An underwater vehicle has a ballast keel that must come off its cross bar without a spanner, often with wet hands. An M6 bolt, its head on the cross bar's top face, sticks 16 mm out of the keel's underside; this part screws onto it from below and clamps the two plates. There are 38 mm from the keel's underside to the ground. Ballast plates hang 15 mm below the keel, starting 32 mm behind the bolt's axis, and fingers must get between. Sea water and grit are normal. Five are needed a year.

It is a nut for fingers, round about its thread, so it is turned from 316 bar and knurled in the same setting.

The grip is 30 mm across and 13 mm high. That leaves 17 mm to the ballast plates, enough for fingertips. With grease on the thread, a hand that manages 1.5 N m clamps the joint with about 1.5/(0.2 × 0.006) = 1.2 kN. Dry, stainless on stainless has a factor nearer 0.3, which leaves 0.8 kN, and it can seize, so the thread is greased whenever the keel goes on. The bolt is a plain one without a locking patch: only the clamping force keeps the knob from working loose, so it is tried by hand before each dive.

As drawn, the joint does not surely open without a spanner: the bolt's head lies loose over a plain round hole, and the bolt can turn with the knob. So before the knob is made, the cross bar's drawing must have the head tacked to the bar's top face, with a 3 mm weld on each of two opposite flats. These are 10 mm apart, so the hand's 1.5 N m puts only 1.5/0.010 = 150 N on each weld. The bolt then stays on the bar when the keel comes off.

A neck 15 mm across and 10 mm long holds the grip away from the keel, so fingers reach all round it. The whole knob is 23 mm high and ends 15 mm above the ground. It is threaded right through: the bolt's full 16 mm engages, and grit can be rinsed out. The grip's edges have 1.5 mm chamfers for cold hands.

The model, in FreeCAD:

```python
"""Keel knob. A knurled M6 nut that clamps the keel to the cross bar.

z points up from the grip's lower face; the neck's end, at 23 mm, bears on the keel's underside.
"""

import FreeCAD as App
import Part
from FreeCAD import Vector

EDGE = 0.5
KNOB_D = 30
KNOB_H = 13
KNOB_NECK_D = 15
KNOB_NECK_H = 10


def section(points):
    """A half section of (radius, height) points, to revolve about z."""
    corners = [Vector(r, 0, z) for r, z in points]
    return Part.Face(Part.makePolygon(corners + corners[:1]))


def keel_knob_outline():
    r, neck, top = KNOB_D / 2, KNOB_NECK_D / 2, KNOB_H + KNOB_NECK_H
    return [(3, 0), (r - 1.5, 0), (r, 1.5), (r, KNOB_H - 1.5), (r - 1.5, KNOB_H), (neck, KNOB_H), (neck, top - EDGE), (neck - EDGE, top), (3, top)]


result = section(keel_knob_outline()).revolve(Vector(0, 0, 0), Vector(0, 0, 1), 360)
Part.show(result)
```
